The top of a disinfectant tank is covered by two halves. The one at x < 0 lifts off for filling; yours, at x > 0, stays on for good and should match it.

Origin: the mast's axis, on the tank's seat. The seat is flat and lies 2 mm below the tank's top. It ends at x = 148.6 and, at the rear, at y = 141.6, with a 22.8 corner radius. In front it ends at a finger recess, whose wall is at y = −158 with a 6 mm rounded edge; the recess goes down to −53 and the tank's front is at −180. Round the mast stands a hexagonal collar, 111 across flats, two corners on the x axis, their radius 30.

People will grab the wrong half and pull its front edge up with 50 N. It gets wiped daily and is always in view. 1,000 a year.

A visible cover with a curved front edge, wanted in a matching pair, is a job for injection moulding. ABS bonds well to an ABS tank and takes a gloss from a polished mould.

It is a 3 mm plate lying flat on the seat, so it stands 1 mm above the tank's top. The gaps at its top are 0.6 mm at the rear, 0.76 at the side, 0.8 round the collar and 0.56 to the centreline, which makes 1.12 between the two halves. The rear corner has a 22 mm radius.

In front the plate turns down in a 14 mm radius to a nose that ends 15 mm below the seat. It hangs 9 mm clear of the recess's wall, which is the finger grip the other half needs. Pulled with 50 N over a hand's 50 mm, the plate sees 50 × 16.5 = 825 N mm, or 11 MPa.

A border groove and slanting flutes, 0.6 mm deep, decorate the top and leave 2.4 mm under them.

The plate's edges at the side and at the centreline are 18 mm high at the nose, and without draft they would scuff as they leave a polished mould. Both have 0.5°, narrowing upward, which takes 0.16 mm off each at the top. The other half's designer is asked for the same on its two edges, so that the pair match.

The model, in CadQuery:

```python
"""Fixed lid."""

import math

import cadquery as cq

SEAM = 0.4  # half the gap between two covers
TANK_TOP = 700
LID_HALF, LID_BACK, LID_T, LID_SUNK, LID_R = 148, 141, 3, 2, 22
LID_NOSE, LID_NOSE_R, LID_LOW = -170, 14, 683
LID_LEAN = 0.16  # 0.5 degrees of draft over the nose's height, at the side and at the centreline
LID_BORDER, LID_GROOVE, LID_PITCH = 9, 0.6, 24
LID_SEAT = TANK_TOP - LID_SUNK
COLLAR_FLATS = 111
COLLAR_R = 30


def hexagon(flats, radius, height):
    return (
        cq.Workplane("XY")
        .polygon(6, flats / math.cos(math.radians(30)))
        .extrude(height)
        .edges("|Z")
        .fillet(radius)
    )


def lid_profile(inset):
    return [(LID_BACK, LID_T - inset), (LID_NOSE + 0.5 + inset, LID_T - inset), (LID_NOSE + inset, LID_LOW - LID_SEAT)]


def lid_grooves():
    """A border groove, and slanting flutes inside it."""
    width, depth, radius = 2 * (LID_HALF - LID_BORDER), LID_BACK - LID_BORDER + LID_HALF, LID_R - LID_BORDER
    floor = cq.Workplane("XY", origin=(0, LID_BACK - LID_BORDER - depth / 2, LID_T - LID_GROOVE))
    flutes = (
        floor.transformed(rotate=(0, 0, 45))
        .rarray(LID_PITCH, 1, 16, 1)
        .rect(1.6, 2 * width)
        .extrude(LID_GROOVE)
    )
    lands = floor.rect(width - 5, depth - 5).extrude(LID_GROOVE).edges("|Z").fillet(radius - 2.5).cut(flutes)
    return floor.rect(width, depth).extrude(LID_GROOVE).edges("|Z").fillet(radius).cut(lands)


foot = LID_LOW - LID_SEAT
front = [(SEAM, foot), (LID_HALF, foot), (LID_HALF - LID_LEAN, LID_T), (SEAM + LID_LEAN, LID_T)]
middle = (LID_HALF + 1) / 2

# side view, then front view
half = (
    cq.Workplane("YZ")
    .polyline(lid_profile(0) + lid_profile(LID_T)[::-1])
    .close()
    .extrude(LID_HALF + 1)
    .edges(cq.selectors.NearestToPointSelector((middle, LID_NOSE + 0.5, LID_T)))
    .fillet(LID_NOSE_R)
    .edges(cq.selectors.NearestToPointSelector((middle, LID_NOSE + 0.5 + LID_T, 0)))
    .fillet(LID_NOSE_R - LID_T)
    .intersect(cq.Workplane("XZ").polyline(front).close().extrude(2 * LID_HALF, both=True))
    .edges(cq.selectors.NearestToPointSelector((LID_HALF, LID_BACK, LID_T / 2)))
    .fillet(LID_R)
    .cut(hexagon(COLLAR_FLATS + 1.6, COLLAR_R + 0.8, LID_T))
    .cut(lid_grooves())
)

result = half
```
